Most of the electrical units of a machine sit on one plate in a steel enclosure. The plate goes in through the door and is screwed down; then the units are fitted to it from the front.

- Door opening: 667 x 566 mm. Four M6 bosses behind it, 610 x 510 mm apart, with up to 0.9 mm of scatter in that distance.
- Units (width x height, distance between their two M4 screws, on the vertical centreline): four drivers 45 x 135, 149; two contactors 45 x 58, 72; three breakers 36 x 85, 99; supply 82 x 100, 114; relay 45 x 76, 90; disconnect 50 x 64, 78; earth bar 12 x 150, 164.
- Circuit board 160 x 100: six M3 spacers, three columns 75 apart, two rows 90 apart.
- The disconnect's shaft meets the door 290 left of and 190 above the centre.
- Cables enter on the right. Drivers need air between them.
- About 5.5 kg in all; 300 plates a year.

The plate carries little weight, so what matters is fast fitting and a sure earth. It is 3 mm steel, laser-cut and tapped. Zinc plating keeps it conductive, where paint would insulate each unit.

At 650 x 550 mm it passes the door with 8 mm or more on every side. The four corner holes are 7.5 mm. In 7 mm holes each M6 screw would have 0.5 mm of room each way, so a pair would take 1 mm of error in the bosses' distance. Four wouldn't always: with width and height both 0.9 mm out, each boss lies 0.45 mm off in both directions, 0.64 mm on the slant, and the holes would be 0.14 mm short of room. At 7.5 mm each screw has 0.75 mm, so all four go in.

Every unit screws into a thread in the plate, with no nuts behind: 26 holes M4 and six M3. In 3 mm an M4 has about four turns, enough for units of under 1 kg.

The disconnect fixes the top left corner, so the power starts there, with the breakers beside it and the contactors below. Drivers and board lie to the right, near the cable entries. The drivers are 75 mm apart, which leaves 30 mm of air between them.

The model, in build123d:

```python
"""Panel."""

from build123d import *

BOTH = (-1, 1)
LIGHT = 3
PANEL_W = 650
PANEL_H = 550
PANEL_HOLES = (610, 510)
PANEL_HOLE_D = 7.5  # for M6, with room for a boss that lies 0.45 off in both directions
DRIVER_AT, CONTACTOR_AT = [(-20 + 75 * k, 150) for k in range(4)], [(-240, 60), (-160, 60)]
SUPPLY_AT, EARTH_AT, BOARD_AT, RELAY_AT = (-80, -110), (-240, -110), (150, -110), (-80, 20)
DISCONNECT_AT = (-290, 190)
BREAKER_AT, BREAKER_AMPS = [(-160 + 40 * k, 170) for k in range(3)], (10, 16, 2)  # drivers, inverter, 24 V supply
DRIVER, CONTACTOR, SUPPLY, EARTH_BAR, BREAKER, DISCONNECT, RELAY = (45, 135, 120), (45, 58, 60), (82, 100, 30), (12, 150, 10), (36, 85, 70), (50, 64, 62), (45, 76, 111)
MODULE_EAR = 7
BOARD_HOLES = [(u, v) for u in (-75, 0, 75) for v in (-45, 45)]


def corners(width, height):
    return [(u * width / 2, v * height / 2) for u in BOTH for v in BOTH]


MODULES = {
    "Driver": (DRIVER, DRIVER_AT), "Contactor": (CONTACTOR, CONTACTOR_AT), "Supply": (SUPPLY, [SUPPLY_AT]), "Earth bar": (EARTH_BAR, [EARTH_AT]), "Disconnect": (DISCONNECT, [DISCONNECT_AT]),
    "Safety relay": (RELAY, [RELAY_AT]),
    **{f"Breaker C{amps}": (BREAKER, [place]) for amps, place in zip(BREAKER_AMPS, BREAKER_AT)},
}
MODULE_SCREWS = [(u, v + s * (size[1] / 2 + MODULE_EAR)) for size, places in MODULES.values() for u, v in places for s in BOTH]
BOARD_SCREWS = [(BOARD_AT[0] + u, BOARD_AT[1] + v) for u, v in BOARD_HOLES]

with BuildPart() as part:
    with BuildSketch():
        RectangleRounded(PANEL_W, PANEL_H, 6)
        for d, points in ((PANEL_HOLE_D, corners(*PANEL_HOLES)), (4, MODULE_SCREWS), (3, BOARD_SCREWS)):
            with Locations(*points):
                Circle(d / 2, mode=Mode.SUBTRACT)
    extrude(amount=LIGHT)

result = part.part
```
